Lower half of a robot's slide-out water tank, welded to an upper half at Z 24.1. Datum: body centre on the floor; X right, Y forward.

- Room: behind y −79, within radius 175, above Z 10. The body's sides limit it to |x| 124.8 (127.8 above Z 21) back to y −110, and then splay to |x| 130 at the body's edge. A fan housing, |x| up to 59.5, reaches back to y −145.5. Side pockets, |x| 98 to 124.8 (127.8 above Z 21), run forward to y −62.
- Support: ledges at |x| over 124.8, y −84 to −96, top at Z 21.1. Chassis plate overhead at Z 24.5.
- Full tank: 3.5 N at y −126, plus 4 N from a catch on top at y −121.
- Outlet: a valve for a 5 mm hole in the front wall, at x 88, Z 20.
- Air valve: disc 10 × 2 under the floor at (88, −109), held by a plate with screws at (101, −104.8) and (78.3, −117.6).
- Pulled out rearward by hand; level visible; survives a fall into a sink.
- 300,000 a year.

The weight hangs behind the ledges, so the tank wants to tip. Flanges, 3 mm high, rest on the ledges, and two ears run forward to y −63, where they bear up against the plate with about (3.5 × 30 + 4 × 25) / 33 = 6 N. No other support is needed at the rear for that load.

Smoked PC shows the level, survives a fall and welds well to a like half. But it is notch-sensitive, and in a fall it could crack from a sharp inside corner. So the upright corners of the water space, of the ears' hollows and where the ears meet the front wall have radii of about 1 mm. The edges along the floor aren't drawn round: a note in the program gives them 1 mm too, but only 0.3 mm under the outlet, where the valve's bead ends some 0.35 mm above the floor. Walls are 2.2 mm. A step, 1.1 mm deep, round the rim locates the upper half for welding. The ears are hollowed right through, since solid ones would sink. Round the hollows 3.5 to about 5 mm is left, some twice the other walls, so these places cool last and can still sink a little.

The floor rises towards the front, which leads the tank in, and its rear edge is chamfered. A hollow, 61 mm wide, gives fingers a grip from below: its rear lip, 2.4 mm high, takes the pull. The three small ribs in it run along the pull and add little; to help, they would have to lie across it.

The air valve lies in a 10.2 mm seat with a 4 mm hole through to the water. One side core forms the outlet; the rest draws straight.

CAD program (CadQuery, mm):

```python
"""Tank tray."""

import math
import cadquery as cq

THIN = 1.8
DRAFT = 1.0
RIB_DRAFT = 0.6
SMALL_BOSS = 4.8
SMALL_PILOT = 1.7
BODY_R = 175
Z_UNDER = 10
Z_SEAM = 47.5
CHAMFER_R, CHAMFER_OUT, Z_RIM = 149, 168, 18.5
TUB_REAR = -79
TONGUE_X, TONGUE_CORNER, TONGUE_END = 59.5, -127, -145.5
TANK_R = 174
TANK_X = 124
TANK_GAP = 0.8
Z_TANK = 14
Z_WELD = 24.1
TANK_WALL = 2.2
EAR_X, EAR_FRONT, EAR_REAR, EAR_POCKET, TANK_SHOULDER, TANK_CREASE = 100, -63, -91.5, (103.5, 119.5, -67, -89), -110, -97
GRIP_HALF, GRIP_R = 30.5, (156.5, 168)
TANK_FLANGE = 3
WELD_STEP = 1  # locates the tank's halves for welding
INSIDE_R = 1  # in upright inside corners, since PC is notch-sensitive
VALVE, VALVE_SCREWS = (88, -109), [(101, -104.8), (78.3, -117.6)]
PORT_X = 88
Z_PORT = 20
FAR = 200


def sin(angle):
    return math.sin(math.radians(angle))


def cos(angle):
    return math.cos(math.radians(angle))


def tan(angle):
    return math.tan(math.radians(angle))


def polar(r, angle, about=(0, 0)):
    return about[0] + r * cos(angle), about[1] + r * sin(angle)


TANK_FRONT = TUB_REAR - TANK_GAP
Z_LEDGE = Z_WELD - TANK_FLANGE
TONGUE_DEPTH = TONGUE_CORNER - TONGUE_END
TONGUE_R = (TONGUE_X**2 + TONGUE_DEPTH**2) / (2 * TONGUE_DEPTH)


def hull(*circles, lean=0):
    """Circles (x, y, r), taken anticlockwise, and the tangents that join them; lean draws the outline in."""
    circles = [(x, y, r - lean) for x, y, r in circles]
    turns = [math.degrees(math.atan2(b[1] - a[1], b[0] - a[0]) - math.acos((a[2] - b[2]) / math.dist(a[:2], b[:2]))) for a, b in zip(circles, circles[1:] + circles[:1])]
    path = cq.Workplane().moveTo(*polar(circles[0][2], turns[-1], circles[0][:2]))
    for k, (x, y, r) in enumerate(circles):
        after = circles[(k + 1) % len(circles)]
        middle = turns[k - 1] + (turns[k] - turns[k - 1]) % 360 / 2
        path = path.threePointArc(polar(r, middle, (x, y)), polar(r, turns[k], (x, y)))
        path = path.lineTo(*polar(after[2], turns[k], after))
    return path.close().val()


def rounded(wire, r, *corners):
    """Rounds the corners at these places and at their mirror images."""
    return wire.fillet2D(r, [v for v in wire.Vertices() if any(math.dist((abs(v.X), v.Y), c) < 0.01 for c in corners)])


def prism(wire, start, end):
    return cq.Workplane(obj=wire.moved(cq.Location((0, 0, start)))).toPending().extrude(end - start)


def pull(plan, start, end, at=None):
    """A drafted extrusion: a wall from its root, or a pocket from its mouth.
    Its sides lean in by the draft towards end, and it has its true size at `at` (or at start)."""
    at = start if at is None else at
    slope = math.copysign(tan(DRAFT), end - start)
    wires = [plan((z - at) * slope).moved(cq.Location((0, 0, z))) for z in (start, end)]
    return cq.Workplane(obj=cq.Solid.makeLoft(wires, True))


def turned(*points):
    """A profile of (r, z) revolved about an upright axis."""
    return cq.Workplane("XZ").polyline(points).close().revolve(360, (0, 0, 0), (0, 1, 0))


def round_tub(grow, lean, side, rear=None):
    """An outline that wraps round the tongue of the robot's body, the fan housing, and follows
    the points of its right side and their mirror images; rear is the Y of an arc that joins the two sides."""
    gap = TANK_GAP - grow
    tub_r = max(3.6, gap + INSIDE_R)  # growth takes its amount off a hollow corner's radius
    gap += lean
    x = TONGUE_X + gap
    y = TONGUE_END + TONGUE_R - math.sqrt((TONGUE_R + gap) ** 2 - x**2)
    right = [(x, TUB_REAR - gap), *side]
    left = [(-a, b) for a, b in right[::-1]]
    path = cq.Workplane().moveTo(-x, y).threePointArc((0, TONGUE_END - gap), (x, y))
    for point in right:
        path = path.lineTo(*point)
    path = path.lineTo(*left[0]) if rear is None else path.threePointArc((0, rear), left[0])
    for point in left[1:]:
        path = path.lineTo(*point)
    wire = rounded(path.close().val(), 14 + gap, (x, y))
    return rounded(wire, tub_r - gap, right[0])


def tank_side(grow):
    """The corners of the tank's right side, from its front to its round rear edge."""
    x, y = TANK_X + grow, TANK_SHOULDER + grow / 3
    along = 0.6 * x - 0.8 * y
    run = math.sqrt(along**2 - x**2 - y**2 + (TANK_R + grow) ** 2) - along
    return [(EAR_X + grow, TANK_FRONT + grow), (EAR_X + grow, EAR_REAR + grow), (x, EAR_REAR + grow), (x, y), (x + 0.6 * run, y - 0.8 * run)]


def tank_plan(grow=0, lean=0):
    return round_tub(grow, lean, tank_side(grow - lean), -(TANK_R + grow - lean))


def room_plan(lean):
    side = tank_side(-TANK_WALL - lean)
    wire = rounded(tank_plan(-TANK_WALL, lean), INSIDE_R - lean, side[0], side[2], side[4])
    return rounded(wire, INSIDE_R + lean, side[1], side[3])


def outer_plan(lean):
    """The tank with its ears, before its rear edge is made round."""
    x, y = TANK_X - lean, TANK_SHOULDER - lean / 3
    root, tip = (EAR_X + lean, TANK_FRONT - lean), (EAR_X + lean, EAR_FRONT - lean)
    wire = round_tub(0, lean, [root, tip, (x, EAR_FRONT - lean), (x, y), (x + 12, y - 16), (x + 12, -FAR)])
    return rounded(rounded(wire, INSIDE_R + lean, root), INSIDE_R - lean, tip)  # eased where the ears meet the front wall


def dish(z_flat, lift=0):
    """The chamfered underside as a solid, flat at z_flat; lift gives its inner face."""
    slope = (Z_RIM - Z_UNDER) / (CHAMFER_OUT - CHAMFER_R)
    crease = CHAMFER_R + (z_flat - Z_UNDER) / slope
    return turned((0, z_flat + lift), (crease - lift / 5, z_flat + lift), (CHAMFER_OUT - lift / 5, Z_RIM + lift), (BODY_R + 2, Z_RIM + lift + 0.4), (BODY_R + 2, Z_SEAM), (0, Z_SEAM))


def grip(lift):
    """The finger hollow, with sides that lean in by 6 degrees."""
    top = Z_RIM + 2.4 + lift
    low, high = (Z_UNDER - Z_RIM) * tan(6), (top - Z_RIM) * tan(6)
    inner, outer, half = GRIP_R[0] - lift, GRIP_R[1] + lift, GRIP_HALF + lift
    band = turned((inner + low, Z_UNDER), (outer - low, Z_UNDER), (outer - high, top), (inner + high, top))
    width = (
        cq.Workplane("XZ")
        .polyline([(low - half, Z_UNDER), (half - low, Z_UNDER), (half - high, top), (high - half, top)])
        .close()
        .extrude(FAR)
    )
    return band.intersect(width)


def tank_bottom(lift):
    """The underside of the tank: chamfered towards the rear edge, with a ramp that leads it in and a finger hollow."""
    edge = turned((CHAMFER_OUT + 3 - lift / 2, Z_RIM + lift), (BODY_R + 3, Z_RIM + lift), (BODY_R + 3, Z_RIM + lift + 5))
    ramp = (
        cq.Workplane("YZ")
        .polyline([(TANK_CREASE, Z_TANK + lift), (EAR_FRONT + 1, Z_TANK + lift + 1.4), (EAR_FRONT + 1, 0), (TANK_CREASE, 0)])
        .close()
        .extrude(FAR, both=True)
    )
    return dish(Z_TANK, lift).cut(edge).cut(ramp).cut(grip(lift))


def valve_plan(grow):
    (a, b), r = VALVE_SCREWS, 5.4 + grow
    return hull((*a, r), (VALVE[0] - 1, VALVE[1] + 2, 7.6 + grow), (*b, r))


Z_VALVE_SEAT = Z_TANK + 2

x0, x1, y0, y1 = EAR_POCKET


def pocket_plan(lean):
    return hull(((x0 + x1) / 2, y1 + 8, (x1 - x0) / 2), (x1 - INSIDE_R, y0 - INSIDE_R, INSIDE_R), (x0 + INSIDE_R, y0 - INSIDE_R, INSIDE_R), lean=lean)


def corner_plan(lean):
    return hull((-10, -5, 1), (-10, -9.3, 1.4), (-6, -9.4, 1.1), lean=lean)


# The radii along the floor's inside edges aren't drawn, but the mould must give them: 1 mm, but 0.3 mm under the outlet
room = (
    tank_bottom(TANK_WALL)
    .intersect(pull(room_plan, Z_WELD + 1, Z_UNDER, at=Z_WELD))
    .cut(prism(valve_plan(THIN), Z_UNDER, Z_VALVE_SEAT + 3))
)
boss_r, boss_height = (SMALL_BOSS + 0.4) / 2, Z_WELD - 1 - Z_UNDER
for x, y in VALVE_SCREWS:
    boss = cq.Solid.makeCone(boss_r + boss_height * tan(RIB_DRAFT), boss_r, boss_height, cq.Vector(x, y, Z_UNDER))
    room = room.cut(cq.Workplane(obj=boss))

height = Z_WELD - Z_UNDER
rear_edge = cq.Workplane(obj=cq.Solid.makeCone(TANK_R - height * tan(DRAFT), TANK_R, height, cq.Vector(0, 0, Z_UNDER)))
flange = (
    cq.Workplane(origin=(0, 0, Z_LEDGE))
    .polyline([(TANK_X - 1, EAR_FRONT - 2), (TANK_X + TANK_FLANGE, EAR_FRONT - 7), (TANK_X + TANK_FLANGE, TANK_SHOULDER - 2), (TANK_X - 1, TANK_SHOULDER - 2)])
    .close()
    .extrude(TANK_FLANGE)
)
pocket = pull(pocket_plan, Z_UNDER, Z_WELD, at=Z_WELD)
# cores the ear beside its pocket
corners = pull(corner_plan, Z_WELD, Z_TANK + 3).mirror("YZ", union=True).translate(((x0 + x1) / 2 - 0.2, y1 + 8, 0))
# grip ribs
ribs = cq.Workplane(origin=(0, -sum(GRIP_R) / 2, Z_RIM + 1.6)).rarray(2, 1, 3, 1).rect(1, 5).extrude(0.9)

tank = (
    pull(outer_plan, Z_WELD, Z_UNDER)
    .intersect(rear_edge)
    .intersect(tank_bottom(0))
    .union(flange)
    .union(flange.mirror("YZ"))
    .cut(room)
    .cut(prism(tank_plan(-WELD_STEP), Z_WELD, Z_WELD - WELD_STEP - 0.1))
    .cut(pocket)
    .cut(pocket.mirror("YZ"))
    .cut(corners)
    .cut(corners.mirror("YZ"))
    .union(ribs)
    .cut(prism(valve_plan(0.15), Z_UNDER, Z_VALVE_SEAT))
    .cut(cq.Workplane(origin=(*VALVE, Z_VALVE_SEAT)).circle(10.2 / 2).extrude(1.6))
    .cut(cq.Workplane(origin=(*VALVE, Z_VALVE_SEAT)).circle(4 / 2).extrude(Z_WELD - Z_VALVE_SEAT))
    .cut(cq.Workplane(origin=(0, 0, Z_VALVE_SEAT)).pushPoints(VALVE_SCREWS).circle(SMALL_PILOT / 2).extrude(Z_WELD - 2.2 - Z_VALVE_SEAT))
    .cut(cq.Workplane("XZ", origin=(PORT_X, TANK_FRONT + 1, Z_PORT)).circle(5 / 2).extrude(4))
)

result = tank
```
